The rotor shaft of a 7,500 rpm motor, 2,000 a year. Stations run from the shoulder of the output end, z = 0, rearward negative, in mm.

- Output: 42 k6 x 110 ahead of z = 0, no key, M16 thread 36 deep in the end. It carries 200 N m and a 3 kN belt pull at z = +55.
- Dry-running lip seal for a 50 shaft, z -5 to -13
- Front bearing: bore 50, z -20 to -47, retained by a DIN 471 ring
- Rotor core with a balancing ring at each end: bore 58, z -57 to -287, shrunk on from the rear
- Loose bearing cap, bore 49, 8 thick, front face at z -310.8 when fitted. Before its screws catch it must not slide forward more than 3.
- Rear bearing: bore 40, z -322 to -340, retained by a DIN 471 ring
- Encoder hub: bore 30 over the tail, which ends at z -378; three M3 screws on radius 10

Everything behind the front bearing goes on from the rear, so diameters fall from one 64 mm collar: 58.08 for the shrunk rotor, 57, 48, 40 and 30. The collar stops the rotor on one side and the front bearing on the other. The step from 57 to 48 mm at z = -308.5 stops the loose cap after 2.3 mm.

The belt bends the 42 mm end most at its root: 3,000 x 55 N mm gives 23 MPa, with 14 MPa of torsion from 200 N m. C45 carries that easily, and it can be induction hardened where the lips run.

The shaft is turned between centres from both ends. The journals are then ground 0.012 mm over size for the bearings. The seal track is ground to 49.95 mm, so the front bearing slides over it without scraping. Shoulder fillets are 0.8 mm, small enough for the bearings' corners.

The model, in FreeCAD:

```python
"""Shaft. From the shoulder of the output end."""

import math

import FreeCAD as App
import Part
from FreeCAD import Vector

Z_STACK_FRONT = -82
Z_FRONT_BEARING = -20  # its front face
Z_REAR_BEARING = -322  # its front face
LEAD_IN = 1  # chamfer on seats and spigots
SLIP = 0.03
JOURNAL_OVER = 0.012  # k5 and k6
ROTOR_SHRINK = 0.08
PITCH = {2.5: 0.45, 3: 0.5, 4: 0.7, 5: 0.8, 6: 1, 10: 1.5, 16: 2}
TAP_DRILL = {2.5: 2.05, 3: 2.5, 4: 3.3, 5: 4.2, 6: 5, 10: 8.5, 16: 14}
FRONT_BEARING = dict(bore=50, outside=110, width=27, ball=19.05, balls=8)  # 6310-Z/C3: 40,000 h under 3 kN at 1,500 rpm
REAR_BEARING = dict(bore=40, outside=80, width=18, ball=12.3, balls=9)  # 6208-2Z/C3
FRONT_CLIP = dict(groove=47, slot=2.15, t=2, lug=6.9, back=5.1, gap=7)  # DIN 471 50 x 2
REAR_CLIP = dict(groove=37.5, slot=1.85, t=1.75, lug=6, back=4.4, gap=5.6)  # DIN 471 40 x 1.75
Z_FRONT_SHOULDER = Z_FRONT_BEARING - FRONT_BEARING["width"]
Z_REAR_SHOULDER = Z_REAR_BEARING - REAR_BEARING["width"]
ROTOR_BORE = 58
BALANCE_T = 10
BALANCE_HUB_L = 15
BALANCE_L = BALANCE_HUB_L + BALANCE_T
SHAFT_D, SHAFT_END_L, SHAFT_FILLET = 42, 110, 0.8
CENTRE_THREAD_L, CENTRE_DRILL_L, CENTRE_CONE_D = 36, 42, 19.5
COLLAR_D, REAR_SHOULDER_D, TAIL_D = 64, 48, 30
Z_COLLAR = Z_STACK_FRONT + BALANCE_L  # its rear face
Z_SEAT_END, Z_REAR_JOURNAL_END, Z_TAIL = -291, -347, -378
CAP_STOP_D, Z_CAP_STOP = 57, -308.5  # keeps the loose bearing cap within reach of its screws
TAIL_CENTRE_D = 8
HUB_SCREW_R = 10
HUB_SCREWS, HUB_SCREW_DEPTH = (0, 120, 240), 7
UP = Vector(0, 0, 1)
DOWN = Vector(0, 0, -1)


def tan(degrees):
    return math.tan(math.radians(degrees))


def polar(r, degrees):
    return r * math.cos(math.radians(degrees)), r * math.sin(math.radians(degrees))


def around(r, angles, z=0):
    """Places on a circle about z."""
    return [Vector(*polar(r, a), z) for a in angles]


def turned(points):
    """The half section (radius, z) of a round piece, from corners (x, z) or (x, z, corner radius); the rounded corners are square."""
    corners = [Vector(p[0], 0, p[1]) for p in points]
    edges = []
    last = corners[0]
    for i in range(1, len(points)):
        corner = corners[i]
        if len(points[i]) == 3:
            radius = points[i][2]
            back = (corners[i - 1] - corner).normalize() * radius
            ahead = (corners[i + 1] - corner).normalize() * radius
            middle = corner + (back + ahead) * (1 - math.sqrt(0.5))
            edges.append(Part.LineSegment(last, corner + back).toShape())
            edges.append(Part.Arc(corner + back, middle, corner + ahead).toShape())
            last = corner + ahead
        else:
            edges.append(Part.LineSegment(last, corner).toShape())
            last = corner
    edges.append(Part.LineSegment(last, corners[0]).toShape())
    return Part.Face(Part.Wire(edges))


def hole(d, depth, place, direction=DOWN):
    return Part.makeCylinder(d / 2, depth, place, direction)


def drill_depth(d, depth):
    return depth + 2.5 * PITCH[d]


def tapped_hole(d, depth, place, direction=DOWN):
    return [hole(d, depth, place, direction), hole(TAP_DRILL[d], drill_depth(d, depth), place, direction)]


def shaft_diameters():
    """Ground sizes: output end, seal track, front journal, rotor seat, rear journal, encoder tail."""
    return (SHAFT_D + JOURNAL_OVER, FRONT_BEARING["bore"] - 0.05, FRONT_BEARING["bore"] + JOURNAL_OVER, ROTOR_BORE + ROTOR_SHRINK, REAR_BEARING["bore"] + JOURNAL_OVER, TAIL_D - SLIP)


def shaft_front_profile(stock=0):
    """From the output end to the collar, without the circlip's groove; stock is left for grinding."""
    end, track, journal = (d / 2 + stock for d in shaft_diameters()[:3])
    groove = Z_FRONT_BEARING + FRONT_CLIP["slot"] / 2
    return [
        (end - LEAD_IN, SHAFT_END_L), (end, SHAFT_END_L - LEAD_IN), (end, 0, SHAFT_FILLET),
        (track - LEAD_IN, 0), (track, -3 * LEAD_IN), (track, groove + 0.5), (journal, groove - 0.5), (journal, Z_FRONT_SHOULDER, SHAFT_FILLET),
        (COLLAR_D / 2, Z_FRONT_SHOULDER),
    ]


def shaft_rear_profile(stock=0):
    """From the encoder's tail to the collar, without the circlip's groove."""
    seat, journal, tail = (d / 2 + stock for d in shaft_diameters()[3:])
    return [
        (tail - LEAD_IN / 2, Z_TAIL), (tail, Z_TAIL + LEAD_IN / 2), (tail, Z_REAR_JOURNAL_END, SHAFT_FILLET),
        (journal - LEAD_IN, Z_REAR_JOURNAL_END), (journal, Z_REAR_JOURNAL_END + LEAD_IN), (journal, Z_REAR_BEARING, SHAFT_FILLET),
        (REAR_SHOULDER_D / 2, Z_REAR_BEARING), (REAR_SHOULDER_D / 2, Z_CAP_STOP, SHAFT_FILLET),
        (CAP_STOP_D / 2 - LEAD_IN, Z_CAP_STOP), (CAP_STOP_D / 2, Z_CAP_STOP + LEAD_IN), (CAP_STOP_D / 2, Z_SEAT_END),
        (seat, Z_SEAT_END + 2 * LEAD_IN), (seat, Z_COLLAR, SHAFT_FILLET), (COLLAR_D / 2, Z_COLLAR),
    ]


def shaft_grooves():
    """Diameter, rear edge and width of each circlip's groove."""
    return [(FRONT_CLIP["groove"], Z_FRONT_BEARING, FRONT_CLIP["slot"]), (REAR_CLIP["groove"], Z_REAR_SHOULDER - REAR_CLIP["slot"], REAR_CLIP["slot"])]


section = turned([(0, SHAFT_END_L), *shaft_front_profile(), *shaft_rear_profile()[::-1], (0, Z_TAIL)])
shaft = section.revolve(Vector(0, 0, 0), UP, 360)

cutters = []
for d, z, width in shaft_grooves():
    place = Vector(0, 0, z)
    ring = Part.makeCylinder(COLLAR_D / 2, width, place)
    cutters.append(ring.cut(Part.makeCylinder(d / 2, width, place)))

end_face = Vector(0, 0, SHAFT_END_L)
cutters.append(hole(16, CENTRE_THREAD_L, end_face))
cutters.append(hole(TAP_DRILL[16], CENTRE_DRILL_L, end_face))
cutters.append(Part.makeCone(CENTRE_CONE_D / 2, 0, CENTRE_CONE_D / 2 / tan(30), end_face, DOWN))
cutters.append(Part.makeCone(TAIL_CENTRE_D / 2, 0, TAIL_CENTRE_D / 2 / tan(30), Vector(0, 0, Z_TAIL), UP))
for place in around(HUB_SCREW_R, HUB_SCREWS, Z_TAIL):
    cutters.extend(tapped_hole(3, HUB_SCREW_DEPTH, place, UP))

for cutter in cutters:
    shaft = shaft.cut(cutter)

result = shaft
Part.show(result)
```
